- Sets how deep a bevel gear meshes in a robot's wrist, by filling the space between the gear and the hollow shaft it is screwed to.
- Datum: the shaft's axis.
- Shaft end: a flat ring, 38 mm outside and 29 mm inside.
- Gear: its lip, 38.04 mm inside, surrounds the shaft's end and the shim.
- Four M3 screws pass through on a 33.5 mm circle, at 45° and every 90° on.
- Thickness is chosen at assembly, between 0.1 and 0.9 mm; the usual value is near 0.46 mm.
- Clamped, turning at up to 3,750 rpm in grease. Nothing may reach into the 29 mm bore, where another shaft runs.
- One fitted per robot, 300 robots a year.

A thickness that is picked at assembly suits flat sheet: the same outline is cut from each gauge of a set, and the fitter takes the one that brings the gears into mesh. I use DC01, laser cut, since one outline then serves every gauge without a tool. Each piece is deburred, because a burr would tilt the gear.

The outside is 37.7 mm, which leaves 0.17 mm all round inside the gear's lip, so the shim lies flat and stays centred. The bore matches the shaft's 29 mm and leaves the inner shaft free.

The four screws pass through slots 3.2 mm wide that open into the bore. Outside each slot 0.5 mm of rim remains and keeps the shim in one piece.

CAD program (FreeCAD, mm):

```python
"""Bend shim."""

import FreeCAD as App
import Part
from FreeCAD import Vector

PLAY = 0.15
FACE_SHIM = 0.46

# WAVE4
shaft = 38
bore = 29
shaft_circle = 33.5


def circle_of(count, d, start=0):
    """Places on a bolt circle."""
    return [
        App.Placement(Vector(0, 0, 0), App.Rotation(Vector(0, 0, 1), start + 360 * k / count))
        * App.Placement(Vector(d / 2, 0, 0), App.Rotation())
        for k in range(count)
    ]


def make_slot(length, width, height):
    """Slot from the screw's centre toward the bore."""
    r = width / 2
    outline = Part.Wire([
        Part.LineSegment(Vector(-length, -r, 0), Vector(0, -r, 0)).toShape(),
        Part.Arc(Vector(0, -r, 0), Vector(r, 0, 0), Vector(0, r, 0)).toShape(),
        Part.LineSegment(Vector(0, r, 0), Vector(-length, r, 0)).toShape(),
        Part.Arc(Vector(-length, r, 0), Vector(-length - r, 0, 0), Vector(-length, -r, 0)).toShape(),
    ])
    return Part.Face(outline).extrude(Vector(0, 0, height))


def make_face_shim():
    """Open toward the bore at each screw."""
    shim = Part.makeCylinder(shaft / 2 - PLAY, FACE_SHIM)
    hole = Part.makeCylinder(bore / 2, FACE_SHIM)
    # The bore's seam falls inside a slot
    hole.rotate(Vector(0, 0, 0), Vector(0, 0, 1), 45)
    shim = shim.cut(hole)
    slot = make_slot(2, 3.2, FACE_SHIM)
    for place in circle_of(4, shaft_circle, 45):
        shim = shim.cut(slot.transformed(place.toMatrix()))
    return shim


result = make_face_shim()
Part.show(result)
```
